Dust and oil mist must stay out of an indoor terminal box whose door is taken off for wiring. Take the datum at the centre of the box's front. The door measures 1,044 x 409 mm and stops 2.5 mm from the front on metal standoffs. These are 7.1 mm across and stand at x = 0, ±169, ±338 and ±507 on the lines z = ±189.5, with two more at x = ±507, z = 0.

The steel face behind the door reaches 36 mm in from the top and bottom of the box's 1,050 x 415 mm outline, with the outer 3 mm rounded, and further in at the ends. The seal has to spring back after repeated opening. We need 40 a year.

The standoffs fix the gap, so the foam's thickness sets the squeeze. Closed-cell neoprene 4 mm thick is pressed to 2.5 mm, or 37.5%, however hard the screws are tightened. Closed cells keep oil mist from soaking through.

The frame follows the door's outline and is 30 mm wide. Its inner edge lies 33 mm from the box's outline, so it stays on the 36 mm steel face. The standoffs pass through the middle of the strip in 16 holes of 7.1 mm. About 11 mm of foam remains on each side of a hole, which keeps the seal unbroken and lets the standoffs hold it in place.

It is cut by laser in one piece from sheet, so there are no corner joints to leak, and 40 a year don't justify a cutting die. The laser needs good extraction, as neoprene gives off acid fumes.

CAD program (CadQuery, mm):

```python
"""Door gasket. Closed-cell neoprene, drawn at its free thickness.

Origin: the middle of the box's lower edge, 207.5 below the brief's datum. Here y points up, and z runs through the foam.
"""

import cadquery as cq

THIN = 1.5
BOX_L = 1050
BOX_H = 415
DOOR_EDGE, DOOR_INSET = 3, 18  # from the box's outline in to the door's edge, and to the standoffs
JAMB_X = BOX_L / 2 - DOOR_INSET
LIP_SCREWS = [(k * JAMB_X / 3, z) for k in range(-3, 4) for z in (DOOR_INSET, BOX_H - DOOR_INSET)]
DOOR_SCREWS = LIP_SCREWS + [(s * JAMB_X, BOX_H / 2) for s in (1, -1)]
STANDOFF_D = 7.1
GASKET_T = 4
GASKET_W = 30


def door_outline(edge):
    return (
        cq.Sketch()
        .push([(0, BOX_H / 2)])
        .rect(BOX_L - 2 * edge, BOX_H - 2 * edge)
        .reset()
        .vertices()
        .fillet(2 * THIN)
    )


opening = cq.Workplane("XY").placeSketch(door_outline(DOOR_EDGE + GASKET_W)).extrude(GASKET_T)

gasket = (
    cq.Workplane("XY")
    .placeSketch(door_outline(DOOR_EDGE))
    .extrude(GASKET_T)
    .cut(opening)
    .faces(">Z")
    .workplane(origin=(0, 0, GASKET_T))
    .pushPoints(DOOR_SCREWS)
    .hole(STANDOFF_D)
)

result = gasket
```
